The blower on the right of a print head must cool the plastic just as it leaves the nozzle. Design its duct. Datum: nozzle axis; x right, y back, z up from the arm's height.

- The nozzle's tip is at z = −35.4. Nothing else may go lower than −34.4.
- The heater's silicone sock reaches x = 11.2 and down to z = −31.2. It must not be cooled.
- The blower's outlet looks down at z = −20, from x = 25.5 to 40.5 and y = −39 to −19.
- The blower's lower M3 screw runs along x at y = 7.5, z = −13. Its head is on the right, and a longer screw may be used.
- The head's housing is left of x = 25.5, with its underside at z = −27 and its front at y = −38.
- Heat radiates from the 260 °C heater. 400 a year.

Air leaves the blower ahead of the nozzle and must arrive beside it, low down. So the duct is a cup under the outlet that leads the air back into a flat spout, 14 mm wide, under the housing.

The spout ends at x = 16, 4.8 mm from the sock. Its roof dips by 15°: carried on, that line passes 0.8 mm under the sock's corner and meets the axis at z = −35.0, right at the tip. The floor is at −33.6, so 1.8 mm above the tip. A 1.2 mm vane in the middle keeps the jet straight and holds up the roof.

ABS stands the heater's warmth better than PETG. The part prints on its floor, and the roofs are short enough to bridge, so no support is trapped inside.

A 3 mm tab outside the blower shares its lower screw, so the duct needs no fixing of its own. The front is closed by a panel with a sunk field.

The model, in FreeCAD:

```python
"""Right duct."""

from math import radians, sin, tan

import FreeCAD as App
import Part
from FreeCAD import Vector

CLEAR = {2: 2.1, 2.2: 2.4, 2.5: 2.9, 3: 3.4, 4: 4.5, 5: 5.5}  # clearance holes; from M2.5 up, ISO 273 medium
HEAD_HALF = 25.5
HEAD_LOW = -27
BLOWER_T = 15
BLOWER_AT = (-12.5, 6)
BLOWER_OUT = (-26.5, -6.5, -26)
EAR_LOW = (BLOWER_AT[0] + 20, BLOWER_AT[1] - 19)
DUCT_LOW, DUCT_WALL, DUCT_TIP, SPOUT_W, SPOUT_DIP = -33.6, 1.2, 16, 14, 15
DUCT_PANEL = (19, -17.5, -15.5)  # the right duct's front panel: its left edge, its top, and the lip behind it


def across(axis, at, u, v):
    """A point on the plane square to an axis: (y, z) on X, (x, z) on Y, (x, y) on Z."""
    return {"X": Vector(at, u, v), "Y": Vector(u, at, v), "Z": Vector(u, v, at)}[axis]


def outline(axis, at, corners, r=0):
    """A closed polygon, its corners rounded by r: one radius, or a list with one for each corner."""
    points = [across(axis, at, u, v) for u, v in corners]
    if not r:
        return Part.makePolygon(points + points[:1])
    radii = r if isinstance(r, list) else [r] * len(points)
    arcs = []
    for i, (p, radius) in enumerate(zip(points, radii)):
        back = (points[i - 1] - p).normalize()
        ahead = (points[(i + 1) % len(points)] - p).normalize()
        half = back.getAngle(ahead) / 2
        middle = (back + ahead).normalize()
        reach = radius / tan(half)
        arcs.append((p + back * reach, p + middle * (radius / sin(half) - radius), p + ahead * reach))
    edges = []
    for i, arc in enumerate(arcs):
        edges.append(Part.LineSegment(arcs[i - 1][2], arc[0]).toShape())
        edges.append(Part.Arc(*arc).toShape())
    return Part.Wire(edges)


def prism(axis, span, corners, r=0):
    """A polygon, its corners rounded by r, extruded over a span of the axis."""
    return Part.Face(outline(axis, span[0], corners, r)).extrude(across(axis, span[1] - span[0], 0, 0))


def oblong(u, v):
    return [(u[0], v[0]), (u[1], v[0]), (u[1], v[1]), (u[0], v[1])]


DUCT_ROOF, DUCT_MOUTH, DUCT_TAB = HEAD_LOW - 0.4, BLOWER_AT[1] + BLOWER_OUT[2], 3
DUCT_IN, SPOUT_HALF = (DUCT_LOW + DUCT_WALL, DUCT_ROOF - DUCT_WALL), SPOUT_W / 2 + 1.4


def spout(duct, side, vane):
    """Its roof dips, so that the air passes under the heater's sock and meets the print at the nozzle's tip; a vane keeps the jet straight and bears the roof."""
    (floor, roof), dip, root, knee, lip = DUCT_IN, tan(radians(SPOUT_DIP)), HEAD_HALF + 1, DUCT_TIP + 8, DUCT_TIP + 2
    roof_at = lambda x: roof - (knee - x) * dip
    outside = [(root, DUCT_LOW), (DUCT_TIP, DUCT_LOW), (DUCT_TIP, roof_at(DUCT_TIP) + DUCT_WALL), (knee, DUCT_ROOF), (root, DUCT_ROOF)]
    inside = [(root + 1, floor), (lip + 0.6 / dip, floor), (lip, floor - 0.6), (lip, DUCT_LOW), (DUCT_TIP, DUCT_LOW), (DUCT_TIP, roof_at(DUCT_TIP)), (knee, roof), (root + 1, roof)]
    web = [(vane, DUCT_LOW), (lip, DUCT_LOW), (lip, roof_at(lip) + 0.5), (knee, roof + 0.5), (vane, roof + 0.5)]
    duct = duct.fuse(prism("Y", (-SPOUT_HALF, SPOUT_HALF), [(side * x, z) for x, z in outside])).removeSplitter()
    duct = duct.cut(prism("Y", (-SPOUT_W / 2, SPOUT_W / 2), [(side * x, z) for x, z in inside]))
    return duct.fuse(prism("Y", (-DUCT_WALL / 2, DUCT_WALL / 2), [(side * x, z) for x, z in web])).removeSplitter()


def make_right_duct():
    """A cup under the blower that leads its air back to the spout. It shares the blower's lower screw."""
    front, rear, inner, outer = BLOWER_AT[0] + BLOWER_OUT[0], BLOWER_AT[0] + BLOWER_OUT[1], HEAD_HALF + 0.2, HEAD_HALF + BLOWER_T
    face, room, waist, (left, brow, lip) = front - 1.6, inner + 1.4, outer - 5.3, DUCT_PANEL
    field = lambda e: oblong((left + 2.2 + e, outer - 1.4 - e), (DUCT_LOW + 2.4 + e, brow - 2.2 - e))

    duct = prism("Z", (DUCT_LOW, DUCT_MOUTH), [(inner, face), (outer + 1, face), (outer + 1, -14), (outer - 4, 4), (outer - 9, SPOUT_HALF), (inner, SPOUT_HALF)])
    duct = duct.fuse(Part.makeBox(outer - left - 2, front - 0.3 - face, lip - DUCT_MOUTH, Vector(left + 3, face, DUCT_MOUTH))).removeSplitter()
    duct = duct.common(prism("Y", (face, SPOUT_HALF), oblong((0, outer + 1), (DUCT_LOW, 0)), 6))

    panel = prism("Y", (front - 0.3, front - 3.3), oblong((left, outer + 1), (DUCT_LOW, brow)), [2.5, 6, 2.5, 2.5])
    panel = panel.makeChamfer(1, [e for e in panel.Edges if e.BoundBox.YMax < front - 3.2])
    duct = duct.fuse(panel).removeSplitter()
    # a sunk field inside the panel's rim
    duct = duct.cut(Part.makeLoft([outline("Y", front - 3.3, field(0), 2.6), outline("Y", front - 2.8, field(0.6), 2)], True, True))

    tab = prism("X", (outer, outer + DUCT_TAB), [(face, -27), (-14, -27), (11.5, -19), (11.5, -9.5), (4, -9), (-3, lip + 2), (-17, lip + 2), (-20, lip), (face, lip)], 1.2)
    duct = duct.fuse(tab).removeSplitter()

    duct = duct.cut(prism("Z", (DUCT_IN[0], DUCT_MOUTH - DUCT_WALL), [(room, front + 0.5), (waist, front + 0.5), (waist, 3.2), (outer - 9.5, SPOUT_W / 2), (room, SPOUT_W / 2)]))
    duct = duct.cut(prism("Y", (front + 0.5, rear - 0.5), [(room, DUCT_IN[1]), (waist, DUCT_IN[1]), (outer - 1, DUCT_MOUTH - 2), (outer - 1, DUCT_MOUTH), (room, DUCT_MOUTH)]))
    duct = spout(duct, 1, room + 0.5)
    duct = duct.cut(Part.makeCylinder(CLEAR[3] / 2, DUCT_TAB, Vector(outer, *EAR_LOW), Vector(1, 0, 0)))
    return duct.removeSplitter()


result = make_right_duct()
Part.show(result)
```
